Needed: the axle of a small toy castor, 100,000 a year. Sizes are from the middle of the fork, along the axle.

1. The fork is acetal. Its two cheeks lie from 2.7 to 4.9 mm either side of the middle, each with a plain through hole of 2.46 mm.
2. Between them a wheel 5 mm wide, with a 2.65 mm bore, turns freely on the axle at up to 2,000 rpm.
3. The axle must not turn in the fork or creep out of it.
4. It goes in from one side, after the wheel is in place.
5. It may stand out no more than 0.5 mm from either cheek.
6. Load at the wheel: 10 N, indoors, in dust and ordinary damp.

A plain pin without a head does this, because the fork itself can grip it. It is 2.5 mm across, so both 2.46 mm holes hold it by 0.04 mm and the wheel keeps 0.15 mm of play. At 10 mm long it stands 0.1 mm out of each cheek.

A knurl from 0.4 to 2.3 mm behind one end stops it turning. That end goes in last, so the knurl bites only in the near cheek and never passes through the wheel. Both ends have a 0.3 mm chamfer to lead in.

Strength is no issue: 10 N across 7.6 mm between the cheeks' middles gives 19 N mm, or 12 MPa. Soft cold-heading steel is enough. It is cut from wire and formed on a header, then knurled and nickel-plated against damp.

The part in build123d (millimetres):

```python
"""Castor axle, along z: its knurled end is at z = 0 and the middle of the fork at z = -5. The knurl, from z = -2.3 to -0.4, is drawn smooth."""

import math
from build123d import *

PIN = 2.5
AXLE = 3
LIFT_SHAFT = 4
PIN_HEAD = (4.6, 1)
CRANK_PIN = 4
CASE_X = 17.5
CLUTCH_X = (2.1, 6)
SPRING_L = 12
GOOSE_X = (18, 22)


def spot(axis, u, v, h):
    return Vector(*{"x": (h, u, v), "y": (u, h, v), "z": (u, v, h)}[axis])


def corners(points):
    """Each corner with the directions in and out, its turn, and its radius."""
    flat = [complex(*p[:2]) for p in points]
    for k, p in enumerate(flat):
        a, b = p - flat[k - 1], flat[(k + 1) % len(flat)] - p
        yield p, a / abs(a), b / abs(b), math.atan2((b / a).imag, (b / a).real), (*points[k], 0)[2]


def outline(axis, points, h):
    at, runs = lambda p: spot(axis, p.real, p.imag, h), []
    for p, a, b, turn, r in corners(points):
        t = r * math.tan(abs(turn) / 2)
        runs.append((p - a * t, p + (b - a) / abs(b - a) * r * (1 / math.cos(turn / 2) - 1) if t > 1e-6 else None, p + b * t))
    edges = []
    for (start, middle, end), after in zip(runs, runs[1:] + runs[:1]):
        if middle is not None:
            edges.append(Edge.make_three_point_arc(at(start), at(middle), at(end)))
        edges.append(Edge.make_line(at(end), at(after[0])))
    return Wire(edges)


def turned(points):
    """A solid of revolution about z from an outline (r, z)."""
    return Solid.revolve(Face(outline("y", points, 0)), 360, Axis.Z)


PINS = {"short pin": (PIN, 7, (*PIN_HEAD, 0), (-6.7, -4.4)), "long pin": (PIN, 12, (*PIN_HEAD, 0), (-11.7, -4.8)), "elbow pin": (PIN, 12, (*PIN_HEAD, 0), (-5.7, -0.5)),
        "neck pin": (PIN, 22, (*PIN_HEAD, 0), (-2.8, -0.5)),
        "front axle": (AXLE, 15, (5, 1, 0), (-14.5, -8.9)), "rear axle": (AXLE, 25, None, (-24.5, -18.3), (-11.9, -9)), "lift shaft": (LIFT_SHAFT, 2 * GOOSE_X[1], None, (-17, -0.5)),
        "clutch shaft": (AXLE, 2 * CASE_X, (6.8, 1, SPRING_L - CASE_X - CLUTCH_X[0]), (-30.3, -23.6)), "drive pin": (AXLE, 13, (5, 1, 0), (-3.8, -0.5)),
        "castor axle": (PIN, 10, None, (-2.3, -0.4)), "link pin": (PIN, 12, None, (-2.8, -0.4)), "knee pin": (PIN, 23, None, (-6, -0.5)), "crank pin": (CRANK_PIN, 14, None, (-3.8, -0.4))}


def pin_profile(name):
    """(r, z) from the tip's middle to the other end's."""
    d, length, head, *_ = PINS[name]
    r, lead = d / 2, 0.3
    points = [(0, -length), (r - lead, -length), (r, lead - length)]
    if head:
        wide, high, z = head
        points += [(r, z), (wide / 2, z), (wide / 2, z + high - 0.3), (wide / 2 - 0.3, z + high)]
        if not z:
            return points + [(0, high)]
        points += [(r, z + high)]
    return points + [(r, -lead), (r - lead, 0), (0, 0)]


name = "castor axle"

with BuildPart() as pin:
    add(turned(pin_profile(name)))

result = pin.part
```
